A padlock with a 7 mm shackle has to lock an electrical plug's handle at OFF by tying its interlock slide to the end wall, and this fixed piece takes the other half of the padlock. Take the padlock's axis, square to the wall, as datum: the slide is a 2.5 mm plate whose inner face runs 30 mm off the wall, and its web passes 16.75 mm in front of the axis. If someone pulls the locked handle with 150 N, the slide pushes down on the padlock with about 480 N. Indoor use; 2,000 a year.

The padlock's hole must sit close under the slide, or the shackle would tip. A U does this: a foot on the wall, a web, and an outer flange whose face is 29 mm out, 1 mm below the slide. It is laser-cut from 2.5 mm S355, bent twice and welded by its foot.

The web decides the strength. It is 50 mm long in the direction of the slide's push, so it bends on edge, with a section modulus of 2.5 x 50² / 6 = 1,042 mm³. The same strip turned across the push would have a twentieth of that.

The web's outer face is 15.25 mm from the padlock's axis, which leaves 1.5 mm to the slide's web. The hole is 8 mm, and its centre is 8 mm from the flange's edges, so a short shackle still reaches round.

The model, in FreeCAD:

```python
"""Lockout bracket. Its hole and the hook slide's take one padlock at OFF; its web stands in line with the slide's thrust."""

import FreeCAD as App
import Part
from FreeCAD import Vector

THIN = 1.5
PLATE = 2.5
PLATE_R = 2
PADLOCK = 8
SLIDE_OUT = 32.5
LOCK_L = 50
LOCK_THROAT = 14
LOCK_EDGE = 8


def round_bends(shape, x, radius):
    """Fillet the long edges that lie at x."""
    edges = [e for e in shape.Edges if abs(e.Length - LOCK_L) < 0.01 and abs(e.CenterOfMass.x - x) < 0.01]
    return shape.makeFillet(radius, edges)


outer, edge = SLIDE_OUT - 1.5 * PLATE - 1, LOCK_EDGE
web_out = -LOCK_THROAT - PLATE / 2
web_in = -LOCK_THROAT + PLATE / 2
section = [
    (THIN, 0),
    (web_out, 0),
    (web_out, outer + PLATE / 2),
    (edge, outer + PLATE / 2),
    (edge, outer - PLATE / 2),
    (web_in, outer - PLATE / 2),
    (web_in, PLATE),
    (THIN, PLATE),
]
points = [Vector(x, edge, z) for x, z in section]
bracket = Part.Face(Part.makePolygon(points + points[:1])).extrude(Vector(0, -LOCK_L, 0))
bracket = round_bends(bracket, web_in, PLATE_R)
bracket = round_bends(bracket, web_out, PLATE_R + PLATE)
bracket = bracket.cut(Part.makeCylinder(PADLOCK / 2, PLATE + 2, Vector(0, 0, outer - PLATE / 2 - 1)))

result = bracket
Part.show(result)
```
